- Roof and both end walls of a crawler's electrics cabinet, to IP55, standing on a steel deck.
- Datum: x from the drive end's outer face, z from the deck, v from the module's middle toward the door.
- Overall: 748 long over the end walls, 792 over the feet, 380 high.
- Front plate: welded on at v 106. Back panel: bonded at v -108, with M5 at x 13 and 735, z 14 and 366; its screws come from outside.
- Deck screws: M6 at x -13 and 761, v ±68, reached from outside.
- On the drive end: stop button, 22.3 hole, v 0, z 347; two buttons, 19.2, v ±55, z 347; aerial, 12.2, v -30, z 65; air outlet, 177 square, v 0, z 220.
- Carries about 5 kg of electrics on rails welded inside.
- Rain, mud and vibration. 100 a year.

Every joint is a chance for water, so I fold roof and ends from one sheet of 1.5 mm DC01. The top edges at both ends are then bends and can't leak.

Along the back a 26 mm lip turns inward on the roof and both ends. It gives the back panel a bonding face and holds clinch nuts for its M5 screws. At the foot of each end a 160 wide flange turns outward, so the deck screws stay outside the sealed space.

Where lips meet at the rear corners, and beside the feet, the cuts are only 0.7 wide. They are TIG welded shut and dressed before coating.

The laser cuts the buttons', aerial's and outlet's openings in the flat. Lips and feet are bent first and the two tall ends last, so they don't foul the press. A 5 mm hole in the other end hangs the cabinet for powder coating and is plugged afterwards.

The model, in CadQuery:

```python
"""Near cabinet shell. x = 0 lies 558 from the drive end's outer face, z = 0 lies 365 under the deck, and y points away from the door: y = -v."""

import math

import cadquery as cq

NEAR = -1
WIDTH = 220
DECK_Z = 365
HALF = WIDTH / 2
CLEAR = {3: 3.4, 4: 4.5, 5: 5.5, 6: 6.6, 8: 9, 10: 11, 12: 13}  # clearance holes, ISO 273
CLINCH = {4: (5.4, 7.9, 2), 5: (6.4, 8.7, 2), 6: (8.7, 11, 4)}  # self-clinching nuts: hole, body, height
CAB_X0, CAB_X1, CAB_H, SHELL_T, FRONT_T = -558, 190, 380, 1.5, 4
CAB_X, CAB_L, CAB_TOP = (CAB_X0 + CAB_X1) / 2, CAB_X1 - CAB_X0, DECK_Z + CAB_H
PANEL_T = 2
PANEL_V = PANEL_T - HALF
SHELL_V0, SHELL_V1, SHELL_LIP = PANEL_V, HALF - FRONT_T, 26
SHELL_CORNER, SHELL_SLIT = 6, 0.7  # the closed rear corners' height, and the shell's reliefs and seams, which are TIG welded shut and dressed
FOOT_LIP, FOOT_OUT, FOOT_V = 22, 13, 68
BACK_SCREW_XS, BACK_SCREW_ZS = (CAB_X0 + 13, CAB_X1 - 13), (DECK_Z + 14, CAB_TOP - 14)
HANG_V, HANG_Z, HANG_HOLE = 96, 730, 5  # the coater's hanging hole, plugged afterwards
STOP_AT, BUTTON_AT, RESET_AT, AERIAL_AT = (0, 712), (55, 712), (-55, 712), (-30, 430)  # v and z on the drive end's wall
STOP_HOLE = 22.3
BUTTON_HOLE = 19.2
AERIAL_HOLE = 12.2
VENT_CUT = 177
OUTLET_Z = 585
OUT, IN, UP, DOWN, FORE, AFT = (0, 1, 0), (0, -1, 0), (0, 0, 1), (0, 0, -1), (1, 0, 0), (-1, 0, 0)


def flange(root, outward, up, width, height, t, r):
    """A flange bent square from a sheet's edge. root: the middle of the edge, on the outside."""
    side = cq.Plane(root, outward, cq.Vector(*outward).cross(cq.Vector(*up)))
    c, q = r + t, math.sqrt(0.5)
    return (
        cq.Workplane(side)
        .moveTo(0, 0)
        .threePointArc((c * q, c - c * q), (c, c))
        .lineTo(c, height)
        .lineTo(r, height)
        .lineTo(r, c)
        .threePointArc((r * q, c - r * q), (0, t))
        .close()
        .extrude(width / 2, both=True)
    )


def drilling(d, mouth, way, depth):
    """What a drill takes out."""
    return cq.Solid.makeCylinder(d / 2, depth, cq.Vector(*mouth), cq.Vector(*way))


def cabinet_feet():
    return [(x, k * FOOT_V) for x in (CAB_X0 - FOOT_OUT, CAB_X1 + FOOT_OUT) for k in (-1, 1)]


def cabinet_shell(s):
    """Top and ends in one sheet. Here y is v, toward the door; the last step mirrors it."""
    t, bend, depth, middle = SHELL_T, 2 * SHELL_T, SHELL_V1 - SHELL_V0 - 2 * SHELL_T, (SHELL_V0 + SHELL_V1) / 2 + SHELL_T
    foot, lip, reach = FOOT_V + 12, CAB_H - SHELL_CORNER - SHELL_SLIT, t - SHELL_SLIT
    shell = cq.Workplane("XY", origin=(CAB_X, middle, CAB_TOP - t / 2)).box(CAB_L - 2 * bend, depth, t)
    shell = shell.union(flange((CAB_X, SHELL_V0 + bend, CAB_TOP), IN, DOWN, CAB_L - 2 * (SHELL_LIP + SHELL_SLIT), SHELL_LIP, t, t))
    for x, k in ((CAB_X0, -1), (CAB_X1, 1)):
        shell = shell.union(flange((x - k * bend, middle, CAB_TOP), (k, 0, 0), DOWN, depth, CAB_H - bend, t, t))
        shell = shell.union(flange((x, SHELL_V0 + bend, DECK_Z + lip / 2), IN, (-k, 0, 0), lip, SHELL_LIP, t, t))
        corner = (  # the lip runs on to the top, and closes the corner
            cq.Workplane("XZ", origin=(0, SHELL_V0, 0))
            .polyline([(x - k * t, DECK_Z + lip + SHELL_SLIT), (x - k * bend, DECK_Z + lip + SHELL_SLIT), (x - k * bend, DECK_Z + lip),
                       (x - k * SHELL_LIP, DECK_Z + lip), (x - k * SHELL_LIP, CAB_TOP), (x - k * t, CAB_TOP)])
            .close()
            .extrude(-t)
            .edges(cq.selectors.NearestToPointSelector((x - k * t, SHELL_V0 + t / 2, CAB_TOP)))
            .fillet(t)
        )
        shell = shell.union(corner)
        shell = shell.union(  # top and end reach out to it
            cq.Workplane("XY", origin=(x - k * (SHELL_LIP + bend) / 2, SHELL_V0 + bend - reach / 2, CAB_TOP - t / 2))
            .box(SHELL_LIP - bend, reach, t)
        )
        shell = shell.union(flange((x - k * bend, SHELL_V0 + bend - reach / 2, CAB_TOP), (k, 0, 0), DOWN, reach, SHELL_CORNER, t, t))
        shell = shell.union(flange((x - k * t, 0, DECK_Z + bend), DOWN, (k, 0, 0), 2 * foot, FOOT_LIP + t, t, t))
        for v0, v1 in ((SHELL_V0 + bend, -foot - SHELL_SLIT), (foot + SHELL_SLIT, SHELL_V1)):  # beside the foot, the wall reaches the deck
            shell = shell.union(
                cq.Workplane("XY", origin=(x - k * t / 2, (v0 + v1) / 2, DECK_Z + bend / 2)).box(t, v1 - v0, bend)
            )
    for x, v in cabinet_feet():
        shell = shell.cut(drilling(CLEAR[6] + 0.4, (x, v, DECK_Z), UP, t))
    for x, z in back_screws():
        shell = shell.cut(drilling(CLINCH[5][0], (x, SHELL_V0, z), OUT, t))
    for d, place in [(STOP_HOLE, STOP_AT), (BUTTON_HOLE, BUTTON_AT), (BUTTON_HOLE, RESET_AT)] + [(AERIAL_HOLE, AERIAL_AT)] * (s == NEAR):
        shell = shell.cut(drilling(d, (CAB_X0, *place), FORE, t))
    shell = shell.cut(drilling(HANG_HOLE, (CAB_X1, s * HANG_V, HANG_Z), AFT, t))
    shell = shell.cut(cq.Workplane("XY", origin=(CAB_X0 + t / 2, 0, OUTLET_Z)).box(t, VENT_CUT, VENT_CUT))
    return shell.mirror("XZ")


def back_screws():
    return [(x, z) for x in BACK_SCREW_XS for z in BACK_SCREW_ZS]


result = cabinet_shell(NEAR)
```
